Forty interlocked side doors a year are needed for a clean-room cabinet, one for its left and one for its right side. From the hinged edge, the cabinet's open front lies at 536 mm, and the next cabinet begins 44 mm further on, with its own door hinges another 3 mm on; the door should cover part of that joint. The room in height is 57 to 1,751 mm above the floor. Weld-on hinges sit at 303.5 and 1,503.5 mm. Magnet catches of 30 N touch the door's inner face 25.5 mm outside the frame. Two snap-in pulls need openings of 26 x 96 mm: on the right side one lies flat, centred 276 mm from the hinged edge at 1,668 mm height, and one stands upright at 432 mm and 715 mm height.

The catches need a steel face, and a tall door needs stiff edges. I fold a pan from 1.5 mm steel DC01, 25 mm deep, with flanges on all four sides. The outer face then lies 27 mm from the frame and its inside meets the magnets at 25.5 mm.

The pan is 554 mm wide, so it reaches 18 mm over the joint, and 1,687 mm high. It weighs about 12 kg. With the hinges 1,200 mm apart, each takes 12 x 9.81 x 277 / 1,200 = 27 N sideways.

The hinges lie evenly about mid-height, so one pan serves both sides: for the left it is turned over, which puts its pulls at 1,092 and 139 mm. The long flanges are each bent in one length, on a press brake of 2 m, which is a common size. To bend them in two lengths on a shorter one, they would have to be slit at mid-height, and there only the flat face would carry bending: 548 x 1.5³ / 12 = 154 mm⁴, against about 13,500 mm⁴ for the folded section. The free edge's flange has no notches for the next cabinet's hinges. The door ends 44 + 3 - 18 = 29 mm short of these, so notches would clear nothing and only weaken the edge.

The model, in build123d:

```python
"""Side door of the cabinet, here called the unloader.

As on the right side: x from the hinged edge, y outward from the frame, z upward from the door's mid-height, 903.5 above the floor.
"""

import math
from functools import cache
from build123d import *

X, Y, Z = Vector(1, 0, 0), Vector(0, 1, 0), Vector(0, 0, 1)
HERE = Location()


class Span:
    """The room that a piece takes, between two places on each axis."""

    def __init__(self, x0, x1, y0, y1, z0, z1):
        self.x0, self.x1, self.y0, self.y1, self.z0, self.z1 = x0, x1, y0, y1, z0, z1

    x = property(lambda s: (s.x0 + s.x1) / 2)
    y = property(lambda s: (s.y0 + s.y1) / 2)
    z = property(lambda s: (s.z0 + s.z1) / 2)
    low = property(lambda s: Vector(s.x0, s.y0, s.z0))
    size = property(lambda s: (s.x1 - s.x0, s.y1 - s.y0, s.z1 - s.z0))

    def xs(self, inset=0):
        return self.x0 + inset, self.x1 - inset

    def ys(self, inset=0):
        return self.y0 + inset, self.y1 - inset

    def zs(self, inset=0):
        return self.z0 + inset, self.z1 - inset

    def faces(self):
        return {"x0": self.x0, "x1": self.x1, "y0": self.y0, "y1": self.y1, "z0": self.z0, "z1": self.z1}

    def but(self, **faces):
        return Span(**{**self.faces(), **faces})

    def inset(self, x=0, y=0, z=0):
        return Span(*self.xs(x), *self.ys(y), *self.zs(z))


def about(middle, size):
    return middle - size / 2, middle + size / 2


def skin(span, face, t):
    """The layer of a span that lies at one face, such as "z1"."""
    other = face[0] + ("1" if face[1] == "0" else "0")
    return span.but(**{other: span.faces()[face] + (t if face[1] == "0" else -t)})


def corner(span):
    """The low corner of a span, from which its block is built."""
    return Pos(span.low)


SHEET = 1.5
DOOR_GAP = 2
DOOR_OUT = 27
DOOR_INSET = 14
UPPER_DOOR_ZS, LOWER_DOOR_ZS = (875, 1747), (60, 868)
PULL_CUT = Span(-13, 13, DOOR_OUT - SHEET, DOOR_OUT, -48, 48)


def door_span(width, zs):
    return Span(0, width, DOOR_GAP, DOOR_OUT, *about(0, zs[1] - zs[0]))


CABINET_D = 550
UNLOADER_DOOR_ZS = (LOWER_DOOR_ZS[0], UPPER_DOOR_ZS[1])
UNLOADER_DOOR_PAN = door_span(CABINET_D - DOOR_INSET + 18, UNLOADER_DOOR_ZS)
UNLOADER_DOOR_Z = sum(UNLOADER_DOOR_ZS) / 2
UNLOADER_PULLS = [Pos(276, 0, 1668 - UNLOADER_DOOR_Z) * Rot(0, 90, 0), Pos(432, 0, 715 - UNLOADER_DOOR_Z)]
CUT = Mode.SUBTRACT


def block(span, each=(HERE,), mode=Mode.ADD):
    with Locations(*[place * corner(span) for place in each]):
        Box(*span.size, align=Align.MIN, mode=mode)


def pocket(span, each=(HERE,)):
    block(span, each, CUT)


def folded(span, face, flanges, t=SHEET, **depths):
    """Sheet at one face of the span, with flanges bent at an inside radius of one thickness; they fill the span unless a depth is named."""
    inward = lambda side: 1 if side[1] == "0" else -1
    web = skin(span, face, t).but(**{side: span.faces()[side] + 2 * t * inward(side) for side in flanges.split()})
    block(web)
    for side in flanges.split():
        along = next(axis for axis in "xyz" if axis not in (face[0], side[0]))
        depth = depths.get(side, span.size["xyz".index(face[0])])

        def at(u, v):
            point = {side[0]: span.faces()[side] + u * inward(side), face[0]: span.faces()[face] + v * inward(face), along: web.faces()[along + "0"]}
            return Vector(point["x"], point["y"], point["z"])

        outer, inner = 2 * t * (1 - math.sqrt(0.5)), t * (2 - math.sqrt(0.5))
        section = Wire([
            Edge.make_three_point_arc(at(2 * t, 0), at(outer, outer), at(0, 2 * t)),
            *Wire.make_polygon([at(0, 2 * t), at(0, depth), at(t, depth), at(t, 2 * t)], close=False).edges(),
            Edge.make_three_point_arc(at(t, 2 * t), at(inner, inner), at(2 * t, t)),
            Edge.make_line(at(2 * t, t), at(2 * t, 0)),
        ])
        add(Solid.extrude(Face(section), {"x": X, "y": Y, "z": Z}[along] * web.size["xyz".index(along)]))


def door_pan(span, pulls):
    folded(span, "y1", "x0 x1 z0 z1")
    pocket(PULL_CUT, pulls)


@cache
def make_unloader_door():
    with BuildPart() as part:
        door_pan(UNLOADER_DOOR_PAN, UNLOADER_PULLS)
    return part.part


result = make_unloader_door()
```
